This is the fixed core of a drone's outrunner motor, holding the stator and the shaft's two bearings on a flat pad. With z = 0 at the pad, four M3 screws come up through it on a 25 mm circle and stand 4.5 mm proud. The bearings are 4 x 9 x 4 mm, and the upper one ends at z = 15, just under the rotor. The shaft's 7 mm retaining clip lies between z = 1.2 and 1.8, with a 0.2 mm shim between it and the lower bearing, and is pushed on from the side. The stator has a 13 mm bore and sits from z = 8 to 14; its windings hang down to 6.6 mm from 12.6 mm radius outward. The rotor lifts with 19 N and the stator reacts 0.4 N m. It flies in light rain. There are four in each aircraft, 480 a year.

Both bearings and the stator must share one axis, so I turn the piece from 6061-T6 and mill only the foot's outline, slot and screw holes.

The tube is 12.95 mm outside, which leaves a glue gap in the stator, and 8.99 mm in the bearing seats, which gives a press fit and a wall of about 2 mm. Between the seats the bore narrows to 8 mm. The lower bearing sits from z = 2 to 6 against that shoulder, so the 19 N lift pushes it into its seat and doesn't rely on the press fit. A 16 mm step sets the stator's height.

The foot is 4.5 mm thick, which uses the whole projecting length of the screws as thread and stays 2.1 mm below the windings. Four 7 mm wide lobes reach the screws. A 7.5 mm slot across the underside lets the clip slide in.

The model, in build123d:

```python
"""Motor base."""

import math
from build123d import *

MOTOR_PCD = 25  # four M3, the usual base of a 40 mm outrunner
MOTOR_HOLES = [(MOTOR_PCD / 2 * math.cos(a), MOTOR_PCD / 2 * math.sin(a)) for a in map(math.radians, (45, 135, 225, 315))]
FOOT_T, LOBE_W, FOOT_D, CLIP_SLOT = 4.5, 7, 19, 7.5
STEP_D, TUBE_D, TUBE_TOP, SPACER_BORE = 16, 12.95, 15, 8
BEARING_W = 4
BEARING_SEAT = 8.99
BEARINGS_Z = (2, TUBE_TOP - BEARING_W)
STATOR_Z = 8


def between(d, z0, z1, mode=Mode.ADD):
    """A cylinder along z, in the part that is being built."""
    with Locations((0, 0, (z0 + z1) / 2)):
        Cylinder(d / 2, abs(z1 - z0), mode=mode)


def foot_outline():
    with BuildSketch() as foot:
        Circle(FOOT_D / 2)
        for angle in (45, 135):
            SlotCenterToCenter(MOTOR_PCD, LOBE_W, rotation=angle)
        fillet(foot.vertices().filter_by(lambda v: abs(math.hypot(v.X, v.Y) - FOOT_D / 2) < 0.01 and abs(v.Y) > 1), 2.5)
    return foot.sketch


with BuildPart() as base:
    extrude(foot_outline(), amount=FOOT_T)
    between(STEP_D, FOOT_T, STATOR_Z)
    between(TUBE_D, STATOR_Z, TUBE_TOP)
    between(SPACER_BORE, 0, TUBE_TOP, Mode.SUBTRACT)
    between(BEARING_SEAT, 0, BEARINGS_Z[0] + BEARING_W, Mode.SUBTRACT)
    between(BEARING_SEAT, BEARINGS_Z[1], TUBE_TOP, Mode.SUBTRACT)
    chamfer(base.edges().group_by(Axis.Z)[-1], 0.3)
    chamfer(base.edges().group_by(Axis.Z)[0].sort_by(SortBy.LENGTH)[-1], 0.3)
    Box(2 * FOOT_D, CLIP_SLOT, 2 * (BEARINGS_Z[0] + 0.1), mode=Mode.SUBTRACT)  # the clip slides in here
    with Locations(*MOTOR_HOLES):
        Hole(1.5)

result = base.part
```
